A plastic sleeve slides up to 5 mm in a bore and acts as a pool cleaner's suction regulator; what is needed is the seal between the two. The sleeve has a groove 2.2 mm wide with a root 36.4 mm across. The bore is moulded with a slight taper, and measures 40.3 to 40.4 mm where the seal runs. The sleeve has up to 0.2 mm of radial play in it.

Pool water stands on one side and suction on the other, with a difference of 0.3 bar in normal running and about 0.5 bar at the peaks. Only 16 N of spring force moves the sleeve back, so friction must stay small beside that. The water is chlorinated and may carry fine sand. It is fitted by hand, 30,000 times a year.

An O-ring squeezed enough to follow a tapered bore and a loose sleeve would drag too hard for a 16 N spring. A thin lip bends instead, and the water itself presses it on.

The seal is 2 mm wide and sits in its groove with 0.1 mm at each side. Its foot is 36.4 mm inside, the same as the groove's root. From there a lip little more than half a millimetre thick flares to 41.3 mm, which is nearly 0.5 mm more than the bore on the radius. That covers the taper and the 0.2 mm of play. The open side of the V faces the pool water, so a greater difference seals harder.

Silicone stays supple in the water and stretches over the sleeve by hand. The seal is pressed in a mould that parts at the lip's edge. Its friction still has to be measured, since it raises the pressure at which the regulator opens. So has its wear: silicone resists abrasion poorly, and fine sand can get under the sliding lip. If it doesn't last, EPDM stands chlorinated water, wears better and can be pressed to the same shape.

The model, in CadQuery:

```python
"""Jacket seal. A lip seal for the sliding sleeve, open toward the pool water, which presses its lip on the bore.
z runs along the bore toward the pool water and counts from a point far down the cleaner: the sleeve's groove lies from 434.3 to 436.5."""

import cadquery as cq

LIP_SEAL_R, LIP_SEAL_S = (18.2, 20.65), (434.3, 436.5)

(root, tip), s0, s1 = LIP_SEAL_R, LIP_SEAL_S[0] + 0.1, LIP_SEAL_S[1] - 0.1
seal = (
    cq.Workplane("XZ")
    .polyline([(root, s0), (tip - 1, s0), (tip, s1 - 0.2), (tip - 0.55, s1), (root + 1.2, s0 + 1), (root + 0.7, s0 + 1), (root + 0.55, s1), (root, s1)])
    .close()
    .revolve(360, (0, 0, 0), (0, 1, 0))
)

result = seal
```
